This is the inner end of a drone's detachable arm. It slides into a socket on the body by hand. Datum: the shoulder that meets the socket's mouth, on the arm's axis.

- Socket, going inward: 22 H7 for 9 mm, a short 20° cone, then 20 H7. A slot 3.04 mm wide lies in the top of the 22 mm part, 2 mm left of the axis as seen looking outward. A 3 mm dowel in your piece enters it, 2.6 mm in.
- A latch hook rises from below through an opening in the socket, 33 to 35.6 mm in, to 8.7 mm from the axis.
- At 41 mm in, a contact board faces the socket: 15.8 mm across, 1.6 mm thick, with a 3.4 mm wide ear reaching 9 mm upward. Its wires run through to the arm. A sponge ring in the socket, 14.4 mm in bore and 19.6 mm outside, presses on the board's rim and the nose round it.
- Outward, a tube with a 20 mm bore and 26 mm outside begins at 27 mm. It is bonded, with a 3 mm pin from above, 10 mm inside its end.

Design for 20 N m of bending at the shoulder. Keep rain out of the contacts. 400 a year.

The fits are round and close, so I turn the plug from 7075 bar, mill the seat in its nose and anodise it.

The shank is 19.97 mm, and 21.97 mm near the shoulder, to slide in the two bores. A groove 17.6 mm across holds an O-ring of 1.5 mm cord, squeezed 20% in the 20 mm bore. The ring passes the slotted part loosely, so the slot cannot cut it. It stops rain from the mouth; what comes in by the latch is kept off the contacts by the socket's sponge ring, which bears on the flush board and nose.

The latch groove is 4 mm wide and 17.4 mm across. The nose has a lead-in, and a notched seat that lets the contact board lie flush in one position only. The notch runs out through the nose's side, behind the sponge ring's face, so the board must be bonded in all round, or water creeps past its ear to the wires' joints.

The wires get an 11 mm way. I open it to 14 mm behind the contacts and 15.5 mm in the neck. Even if the full 20 N m reached the seal groove, its 454 mm³ would see 44 MPa, which 7075 carries easily.

Outside, a 26 mm neck runs flush into the tube. A tongue of 19.8 x 20 mm leaves 0.1 mm all round for adhesive, and its 2.15 mm wall holds the pin.

CAD program (build123d, mm):

```python
"""Root plug."""

import math
from typing import NamedTuple
from build123d import *

GLAND_W, GLAND_DEPTH = 2, 1.2
PRESS = 0.02  # dowels in their reamed holes
PITCH = {2.5: 0.45, 3: 0.5, 4: 0.7}
BOARD_T = 1.6
PLUG_D, PLUG_L, PLUG_PLAY = 20, 41, 0.03  # 20 H7/f7
STEP_D = 22
STEP_L = 9
CONTACT_BOARD_D = 16
CONTACT_EAR = (180, 9, 11.5)
EAR_W = 3.6
KEY_D = 3
KEY_X = -2.6
KEY_Y = 2
ARM_ROOT_D = 26
BEAM_BORE, BOND_GAP, TONGUE_L = 20, 0.1, 20
BEAM_PIN_D = 3
NECK_L = 27
CATCH_FROM, CATCH_W, CATCH_D, PLUG_SEAL_X = -36, 4, 17.4, -15
WIRE_D, PLUG_HOLLOW_D, PLUG_HOLLOW_L, NECK_HOLLOW_D, NECK_HOLLOW_L = 11, 14, 20, 15.5, 43
TONGUE_D = BEAM_BORE - 2 * BOND_GAP
FLIP = Rot(180, 0, 0)
TO_X = Rot(0, 90, 0)  # stands a piece's z along +x


def tan(degrees):
    return math.tan(math.radians(degrees))


def polar(radius, angle, across=0):
    """The point at a radius and angle, and so far to the left of that ray."""
    c, s = math.cos(math.radians(angle)), math.sin(math.radians(angle))
    return radius * c - across * s, radius * s + across * c


def figure(points, plane=Plane.XY):
    """A sketch through corner points; a third number rounds that corner."""
    with BuildSketch(plane) as sketch:
        Polygon(*[p[:2] for p in points], align=None)
        for x, y, *radius in points:
            if radius and radius[0]:
                fillet(sketch.vertices().sort_by_distance((x, y, 0))[0], radius[0])
    return sketch.sketch


class Holes(NamedTuple):
    """Like holes, each running down the -z of its place. kind: drill, ream or tap."""

    places: list
    d: float
    depth: float
    kind: str = "drill"
    blind: bool = False
    pitch: float = 0

    @property
    def lead(self):
        return self.pitch or PITCH[self.d]

    @property
    def drill_d(self):
        if self.kind == "tap":
            return round(self.d - self.lead, 1 if self.d > 3 else 2)
        return round(self.d - 0.2, 1) if self.kind == "ream" else self.d

    @property
    def drill_depth(self):
        """To the end of the drill's full diameter."""
        return self.depth + (3 * self.lead if self.kind == "tap" else 1 if self.kind == "ream" else 0)


def drill(*sets):
    for holes in sets:
        r, core, deep = holes.d / 2, holes.drill_d / 2, holes.drill_depth
        end = [(core, -holes.depth), (core, -deep), (0, -deep - core / tan(59))] if holes.blind else [(0, -holes.depth)]
        section = [(0, 0), (r, 0), (r, -holes.depth), *end]
        tool = Solid.revolve(figure(list(dict.fromkeys(section)), Plane.XZ).face(), 360, Axis.Z)
        with Locations(*holes.places):
            add(tool, mode=Mode.SUBTRACT)


def facing(points, x=0):
    """Places at (y, z) on a wall that looks along +x."""
    return [Pos(x, y, z) * TO_X for y, z in points]


def eared(d, ear, play=0):
    """A round seat with the notch that clocks its board; with play, it is the board with its ear."""
    angle, reach, corner = (ear[0], ear[1], 0.5) if play else (ear[0], ear[2], 1.3)
    r = d / 2 - play
    with BuildSketch() as sketch:
        Circle(r)
        with Locations(polar(reach / 2, angle)):
            RectangleRounded(reach, EAR_W - 2 * play, corner, rotation=angle)
        fillet([v for v in sketch.vertices() if abs(math.hypot(v.X, v.Y) - r) < 0.01 and math.dist((v.X, v.Y), polar(r, angle)) < EAR_W], 0.5 + play)
    return sketch.sketch


CONTACT_SEAT_PLACE = Pos(BOARD_T - PLUG_L, 0, 0) * TO_X * FLIP


def tongue_profile(root, way, stock=0):
    """A tongue's (x, radius) from its shoulder to its end, with a lead-in."""
    r, end = TONGUE_D / 2 + stock, root + way * TONGUE_L
    return [(root + way * stock, r), (end - way * 0.5, r), (end, r - 0.5)]


KEY_HOLES = {hand: Holes([Pos(KEY_X, hand * KEY_Y, STEP_D / 2)], KEY_D - PRESS, 3.2, "ream", blind=True) for hand in (1, -1)}
PLUG_PIN_HOLE = Holes([Pos(NECK_L + TONGUE_L / 2, 0, TONGUE_D / 2)], BEAM_PIN_D - PRESS, (TONGUE_D - NECK_HOLLOW_D) / 2 + 0.5, "ream")
SHANK_R, STEP_R = (PLUG_D - PLUG_PLAY) / 2, (STEP_D - PLUG_PLAY) / 2
PLUG_SHANK = [(-PLUG_L, SHANK_R - 0.9), (-PLUG_L + 1.6, SHANK_R), (0.3 - STEP_L, SHANK_R), (1.3 - STEP_L, STEP_R), (0, STEP_R), (0, ARM_ROOT_D / 2 - 0.3), (0.3, ARM_ROOT_D / 2), (NECK_L, ARM_ROOT_D / 2)]
PLUG_GROOVES = [(CATCH_FROM, CATCH_W, CATCH_D), (PLUG_SEAL_X, GLAND_W, PLUG_D - 2 * GLAND_DEPTH)]
hand = 1

end = NECK_L + TONGUE_L
with BuildPart() as plug:
    revolve(figure([(-PLUG_L, 0), *PLUG_SHANK, *tongue_profile(NECK_L, 1), (end, 0)]), Axis.X)
    for x, width, d in PLUG_GROOVES:
        revolve(figure([(x, d / 2), (x, PLUG_D), (x + width, PLUG_D), (x + width, d / 2)]), Axis.X, mode=Mode.SUBTRACT)
    nose = [Pos(-PLUG_L, 0, 0) * TO_X * FLIP]
    drill(Holes(nose, WIRE_D, PLUG_L + end), Holes(nose, PLUG_HOLLOW_D, PLUG_HOLLOW_L, blind=True), Holes(facing([(0, 0)], end), NECK_HOLLOW_D, NECK_HOLLOW_L, blind=True), KEY_HOLES[hand], PLUG_PIN_HOLE)
    extrude(CONTACT_SEAT_PLACE * eared(CONTACT_BOARD_D, CONTACT_EAR), BOARD_T, mode=Mode.SUBTRACT)

result = plug.part
```
